When a 600 g quadcopter lands on its back, this cover meets the ground first: it should soften a 300 N blow and make the craft tip over, not lie flat. It lies on a metal roof plate about 92 mm long and 38 mm wide with a 20 mm waist, and should not overhang it. Four M3 button-head screws, 5.7 mm across the head, pass down through both, 42.5 mm ahead of the craft's centre at 15.25 mm to each side, and 35 mm behind it at 14 mm to each side. On the centre line 27.5 mm back, a 1/4-36 antenna socket comes up with its nut. From 6 mm above the plate, its antenna needs 15 mm of free radius. Expect mud, rain and sun, and 400 covers a year.

To soften a blow the cover must give and come back, so it is TPU. I mould it, because a printed fin could part between its layers.

A 1.4 mm skin follows the roof plate's outline. On it a fin climbs toward the tail to about 17 mm, near the middle of the craft, so that the craft can't settle flat on its roof. A solid fin would be stiff and heavy and would sink as it cooled. This one is hollow from below, with walls about 2 mm thick and three cross ribs of 1.2 mm that stop it folding at once. How much it softens the blow is to be tested. The fin's low front, its first 12 mm, stays solid, up to 5 mm thick, and may sink a little.

Behind the fin's tip a bowl of 18 mm radius leaves room for the antenna, and a shallow dish takes its nut. The screw heads sit in seats 0.7 mm deep, with 0.7 mm of skin clamped beneath. The ribs and the bowl have 1° of draft, and the mould opens straight up and down.

The part in build123d (millimetres):

```python
"""Fin cover. A soft skin on the top plate, with the fin that cushions the craft and tips it when it lands on its back."""

from math import radians, tan
from build123d import *

DRAFT = tan(radians(1))
STACK = 30.5  # between the two front screws
SMA_D = 6.5  # SMA bulkhead socket, 1/4-36
HEAD_H = 1.65
FRONT_X, FRONT_Y = -42.5, STACK / 2
REAR_X, REAR_Y = 35, 14
TOP_OUTLINE = [
    (-36.7, 4.6, 1.5), (-46.1, 8, 3), (-46.1, 18.8, 3.6), (-40.6, 18.8, 3), (-37.6, 15.8, 4), (-26.4, 15.8, 3),
    (-22.4, 10, 4), (21.2, 10, 5), (24.6, 13.2, 1.5), (28, 13.6, 3), (33, 17.6, 3), (38.5, 17.6, 3.5),
    (38.5, 10.6, 5), (46.5, 5.3, 1.8), (45.9, 3, 1.2), (34.6, 2.4, 1.5),
]
SMA_X = 27.5
COVER_T, COVER_HOLE_D = 1.4, 3.4
HEAD_SEAT_D, HEAD_SEAT_DEPTH = 5.8, 0.7
DISH_D, DISH_FLOOR_D, DISH_DEPTH = 12.6, 9.6, 0.6  # takes the SMA socket's nut
FIN = [
    (-40, 15.6, 15.4, -0.1), (-32, 15, 12.9, 2.3), (-24, 11.6, 9.6, 4.9), (-16, 9.9, 6.4, 7.6),
    (-8, 9.8, 4, 10.7), (0, 9.8, 2.4, 14), (8, 9.8, 1.5, 17.6), (16, 9.8, 1.2, 21.2), (24, 9.8, 1.2, 24.8),
]
FIN_SINK = 0.4  # the fin's sections start this far down in the skin
FIN_TIP_R = 2
SCOOP_R, SCOOP_BLEND = 18, 11  # room round the video antenna
VALLEY = [(-41, 4.2, -0.3), (-33, 3, 1), (-20, 1.4, 5.1), (-6, 0.2, 11.7)]
VALLEY_DEPTH, VALLEY_FLARE = 3, 4
FIN_HOLLOW = [(-28, 8.2, 8, 1.8), (-16, 8.2, 5.2, 6.2), (-8, 8.2, 3.2, 10), (0, 8.2, 1.6, 13.2), (8, 8.2, 1, 16), (20, 8.2, 1, 16)]
FIN_WALL, FIN_RIB_T, FIN_RIBS_X = 2, 1.2, (-14, -5, 3)
STANDOFF_PLACES = [(x, side * y) for x, y in ((FRONT_X, FRONT_Y), (REAR_X, REAR_Y)) for side in (-1, 1)]
ON_BASE = (Align.CENTER, Align.CENTER, Align.MIN)


def rounded(corners):
    """A face through corners given as x, y, radius."""
    with BuildSketch() as sketch:
        with BuildLine():
            FilletPolyline([c[:2] for c in corners], radius=[c[2] for c in corners], close=True)
        make_face()
    return sketch.sketch


def other_side(half):
    return [(x, -y, r) for x, y, r in reversed(half)]


def both_sides(half):
    return half + other_side(half)


def scoop(wall=0):
    """The bowl round the video antenna, grown by a wall."""
    floor, height, radius = COVER_T - FIN_SINK / 2 - wall, 2 * FIN[-1][3], SCOOP_R + wall
    with BuildPart() as bowl:
        with BuildSketch(Plane.XZ) as section:
            with Locations((SMA_X, floor)):
                Polygon((0, 0), (radius - SCOOP_BLEND * DRAFT, 0), (radius + (height - SCOOP_BLEND) * DRAFT, height), (0, height), align=None)
            fillet(section.vertices().group_by(Axis.Y)[0].sort_by(Axis.X)[-1], SCOOP_BLEND + wall)
        revolve(axis=Axis((SMA_X, 0, 0), (0, 0, 1)))
    return bowl.part


def fin_hollow():
    """The cells under the fin."""
    height = FIN[-1][3]
    with BuildPart() as hollow:
        for x, foot, roof, rise in FIN_HOLLOW:
            with BuildSketch(Plane.YZ.offset(x)):
                Polygon((-foot, 0), (foot, 0), (roof, rise), (-roof, rise), align=None)
        loft(ruled=True)
        add(scoop(FIN_WALL), mode=Mode.SUBTRACT)
        with BuildSketch(Plane.XZ), Locations([(x, 0) for x in FIN_RIBS_X]):
            edge, root = FIN_RIB_T / 2, FIN_RIB_T / 2 + height * DRAFT
            Polygon((-edge, 0), (edge, 0), (root, height), (-root, height), align=None)
        extrude(amount=FRONT_Y, both=True, mode=Mode.SUBTRACT)
    return hollow.part


def fin_cover_outside():
    outline = rounded(both_sides(TOP_OUTLINE))
    height, base = 2 * FIN[-1][3], COVER_T - FIN_SINK
    with BuildPart() as fin:
        for x, foot, ridge, rise in FIN:
            with BuildSketch(Plane.YZ.offset(x)):
                Polygon((-foot, base), (foot, base), (ridge, COVER_T + rise), (-ridge, COVER_T + rise), align=None)
        loft()
        for x, half, floor in VALLEY:
            with BuildSketch(Plane.YZ.offset(x)), Locations((0, COVER_T + floor)):
                Polygon((-half, 0), (half, 0), (half + VALLEY_FLARE, VALLEY_DEPTH), (-half - VALLEY_FLARE, VALLEY_DEPTH), align=None)
        loft(mode=Mode.SUBTRACT)
        add(scoop(), mode=Mode.SUBTRACT)
        fillet(fin.edges().sort_by(Axis.Z)[-1], FIN_TIP_R)
        extrude(outline, amount=height, dir=(0, 0, 1), mode=Mode.INTERSECT)
    with BuildPart() as cover:
        extrude(outline, amount=COVER_T, dir=(0, 0, 1))
        add(fin.part)
        with Locations([(x, y, COVER_T - HEAD_SEAT_DEPTH) for x, y in STANDOFF_PLACES]):
            Cylinder(HEAD_SEAT_D / 2, HEAD_H, align=ON_BASE, mode=Mode.SUBTRACT)
            Hole(COVER_HOLE_D / 2)
        with Locations((SMA_X, 0, COVER_T - DISH_DEPTH)):
            Cone(DISH_FLOOR_D / 2, DISH_D / 2, DISH_DEPTH, align=ON_BASE, mode=Mode.SUBTRACT)
            Hole(SMA_D / 2)
    return cover.part


with BuildPart() as cover:
    add(fin_cover_outside())
    add(fin_hollow(), mode=Mode.SUBTRACT)

result = cover.part
```
